- Spring and seal in one, behind a plastic ring that rubs on a robot wrist's housing and keeps dust out of the joint.
- It lies round a hub 70.6 mm across, on a flat face.
- The plastic ring's step stands 1.4 mm above that face. A skirt closes the space outside, at 75.8 mm diameter or a little more.
- It must push the ring outward all round, with some tens of newtons in total, and follow wear of a few tenths of a millimetre.
- It turns with hub and ring, so nothing rubs on it.
- Splashes that pass the skirt must not get through it (IP54).
- Needed: 450 a year.

A soft ring that fills the space can press and seal at once, where a metal spring would only press. Closed-cell foam is the choice, since water can't soak through its cells. The ring is cut from 2 mm sheet, and its flat shape needs nothing more.

The thickness sets the push. Squeezed from 2 to 1.4 mm, the foam gives up 30 % of its height. When the plastic ring has worn by 0.3 mm, 15 % is left, so foam that springs back fully still presses. But closed-cell foam that stays squeezed for years takes a set. If half of the 0.6 mm squeeze is lost that way, 0.3 mm of wear uses up the rest and the push is gone. So the grade must have a set well below half of its squeeze at the joint's working temperature, and that too should be measured on a sample.

The bore of 70.6 mm sits on the hub without stretch. The outside of 75.8 mm fills the space up to the skirt, which leaves a band 2.6 mm wide. Its area is about 600 mm², and at some 0.05 N/mm² for soft foam it pushes with about 30 N. That figure depends on the grade and should be measured on a sample.

The part in FreeCAD (millimetres):

```python
"""Small seam foam."""

import FreeCAD as App
import Part
from FreeCAD import Vector

SEAM_FOAM = 2
SEAM_FOAM_W = 2.6


class Small:
    """The three wrist joints, in the same frame."""
    # output flange and cable tube
    hub = 70.6


s = Small
s.foam_r = s.hub / 2 + SEAM_FOAM_W

outer = Part.makeCylinder(s.foam_r, SEAM_FOAM)
inner = Part.makeCylinder(s.hub / 2, SEAM_FOAM + 2, Vector(0, 0, -1))

result = outer.cut(inner)
Part.show(result)
```
